The relief valve of a hydraulic jack is set by pushing on its spring from outside. The spring is 9.6 mm across, has a rate of 15.3 N/mm and must press with 103 N when its end lies 6 mm inside the datum, which is the floor of a 13 mm bore in the steel housing. Rated pressure balances 95 N. The setting must move 1 mm either way, and must not go above 125% of rated. From the datum an M12 × 1 thread runs 8.6 mm inwards; the smooth 13 mm bore runs 6.4 mm outwards. A cap pressed in after setting has its inner face 7.5 mm out. Return oil at low pressure must stay in. It is set once at the factory with a key, and 3,000 are needed a year.

One turn of the thread is 1 mm, so it changes the force by 15.3 N, or 16% of rated. That is fine enough to set on a gauge.

The head is 12.92 mm across and 5.5 mm long. At the nominal setting its shoulder stands 1 mm off the bore's floor, and its outer face 1 mm from the cap. Turned in until it stops, it gives 103 + 15.3 = 118 N, 125% of rated, so the limit is built in.

An O-ring groove 2 mm wide lies in the head, 2 mm from the outer face, and stays in the smooth bore over the whole travel. Behind a 2 mm run-out groove there are only 5 mm of thread, since it carries nothing but the spring.

The key's 6 mm hexagon socket is 5.5 mm deep and leaves about 1.8 mm of wall under the O-ring at its corners. Loads this small allow free-cutting steel, turned, broached and blackened.

CAD program (OpenSCAD, mm):

```openscad
/*
Adjusting screw.

z = 0 is its outer face, 6.5 mm outside the bore's floor at the nominal setting; z points outwards.
*/

$fn = 96;

EDGE = 0.5;  // usual chamfer
POINT = 118;  // drill point
RELIEF_W = 2;  // the thread's run-out groove
RELIEF_DEPTH = 0.75;
RUNNING = 0.08;
KEY = 6;  // hexagon sockets for an ISO 2936 key
KEY_DEPTH = 5.5;
KEY_HOLE = 6;
SEAL_BORE = 13;
ADJUSTER_M = 12;
ADJUSTER_HEAD = 5.5;
ADJUSTER_THREAD = 5;
ADJUSTER_GROOVE = [10.6, -4, -2];
CONE = 1 / tan(POINT / 2);  // a drill point's length for each millimetre of radius
ADJUSTER_L = ADJUSTER_HEAD + RELIEF_W + ADJUSTER_THREAD;
eps = 0.01;

// The room that a drill leaves.
module drill(d, depth) {
    rotate_extrude()
        polygon([
            [0, eps],
            [d / 2, eps],
            [d / 2, -depth],
            [0, -depth - CONE * d / 2],
        ]);
}

// The room of a hexagon socket and of its pilot hole.
module key_socket(key = KEY, depth = KEY_DEPTH, hole = KEY_HOLE) {
    translate([0, 0, -depth])
        cylinder(h = depth + eps, d = key / cos(30), $fn = 6);
    // half a facet's turn keeps the hole's corners off the flats
    rotate(180 / $fn)
        drill(key, hole);
}

head = SEAL_BORE - RUNNING;
groove = ADJUSTER_GROOVE[0];
groove_start = ADJUSTER_GROOVE[1];
groove_end = ADJUSTER_GROOVE[2];
thread_r = ADJUSTER_M / 2;
relief_r = thread_r - RELIEF_DEPTH;

module screw() {
    difference() {
        rotate_extrude()
            polygon([
                [0, 0],
                [head / 2 - EDGE, 0],
                [head / 2, -EDGE],
                [head / 2, groove_end],
                [groove / 2, groove_end],
                [groove / 2, groove_start],
                [head / 2, groove_start],
                [head / 2, -ADJUSTER_HEAD],
                [relief_r, -ADJUSTER_HEAD],
                [relief_r, -ADJUSTER_HEAD - RELIEF_W],
                [thread_r, -ADJUSTER_HEAD - RELIEF_W],
                [thread_r, -ADJUSTER_L + RELIEF_DEPTH],
                [thread_r - RELIEF_DEPTH, -ADJUSTER_L],
                [0, -ADJUSTER_L],
            ]);
        key_socket();
    }
}

screw();
```
